- Push button of a toy remote, for a child's thumb. Five per remote, all alike: 500,000 a year.
- Datum: inner face of the front panel, z outward.
- The panel is 1.6 thick here with a 10.4 hole. A round key, 1.2 across, stands inward 2.2 from the panel, 6.3 from the button's axis.
- Underneath: a switch stem 3.5 across, its end at z -0.7, with 0.25 of travel. The switch's 6 mm square body has its top at z -4.5.
- Next button: 16 mm away.
- Parts stack up with several tenths of error, and the switch must never be held down.
- Must not come out through the panel, however hard it's pulled.

The danger is a button that the panel presses onto its switch. So it floats: its flange lies 0.5 mm under the panel, twice the switch's travel, and nothing but the stem carries it.

The stem enters a 3.7 mm socket 3 mm deep, which keeps the button upright and on the stem even when it's lifted by the full 0.5 mm. The cap is 10 mm across in the 10.4 hole and stands 1.6 mm proud of the panel, with its edge rounded 0.8. The flange is 13 across, too wide for the hole, and leaves 3 mm to the next one. A notch in it takes the key, so the button can't turn.

ABS moulds well, and the piece needs no slides. A ring-shaped recess from below and a core above the socket leave 1.5 mm under the top, so that it doesn't sink. The skirt ends 0.8 mm above the switch's body.

The skirt is 5.6 across at the flange (`TACT_STEM_D + 2.1`) for the mould's sake. The recess starts at radius 2.80, and the skirt just below it is 2.78, so the steel that forms the recess draws off freely. With 5.8 at the flange the skirt would be 2.88 there, and a lip of 0.08 mm would catch that steel. The slimmer skirt still leaves a wall of 0.9 mm round the socket.

The part in FreeCAD (millimetres):

```python
"""Button. It floats between the switch's stem and the panel, so that no tolerance can hold the switch down.

The piece is drawn from the foot of its skirt, z = 0, outward; the panel's inner face is at z = 3.7.
BUTTON_FOOT is the height of that foot over the handset's parting plane.
"""

import math
import FreeCAD as App
import Part
from FreeCAD import Vector

DRAFT = 1
RUN = 0.2  # play of moulded running fits
WALL = 2.2
BOARD_T = 1.6
HANDSET_T = 30
BUTTON_D = 10
BUTTON_PROUD = 1
BUTTON_FLOAT = 0.5
SENDER_Z = 3.5
STEM_H = 7
TACT_STEM_D = 3.5


def pin(at, d, z0, z1, draft=0.0):
    """A round post or core pin, d across at z0, narrowing toward z1."""
    base, axis, h = Vector(*at, z0), Vector(0, 0, math.copysign(1, z1 - z0)), abs(z1 - z0)
    if draft:
        return Part.makeCone(d / 2, d / 2 - h * math.tan(math.radians(draft)), h, base, axis)
    return Part.makeCylinder(d / 2, h, base, axis)


BUTTON_FOOT = SENDER_Z + BOARD_T + STEM_H - 3  # the button's skirt starts here
BUTTON_FLANGE_D, BUTTON_FLANGE_Z = BUTTON_D + 3, HANDSET_T / 2 - WALL - BUTTON_FLOAT - BUTTON_FOOT

flange, top = BUTTON_FLANGE_Z, HANDSET_T / 2 + BUTTON_PROUD - BUTTON_FOOT

button = pin((0, 0), BUTTON_D, flange, top, DRAFT)
button = button.makeFillet(0.8, [e for e in button.Edges if e.CenterOfMass.z > top - 0.01])
button = button.multiFuse([
    pin((0, 0), BUTTON_FLANGE_D, flange - 1.3, flange),
    pin((0, 0), TACT_STEM_D + 2.1, flange, 0, DRAFT),  # the skirt stays within the recess's inner wall, so that the steel draws
]).removeSplitter()

recess_base, recess_h = Vector(0, 0, flange - 1.3), top - 1.5 - (flange - 1.3)
recess = Part.makeCone(3.8, 3.72, recess_h, recess_base).cut(Part.makeCone(2.8, 2.88, recess_h, recess_base))
for tool in (
    recess,
    pin((0, 0), TACT_STEM_D + RUN, 0, 3),
    pin((0, 0), 2.4, 0, top - 1.5),
    pin((BUTTON_D / 2 + 1.3, 0), 1.7, 0, top),
):
    button = button.cut(tool)

result = button.removeSplitter()
Part.show(result)
```
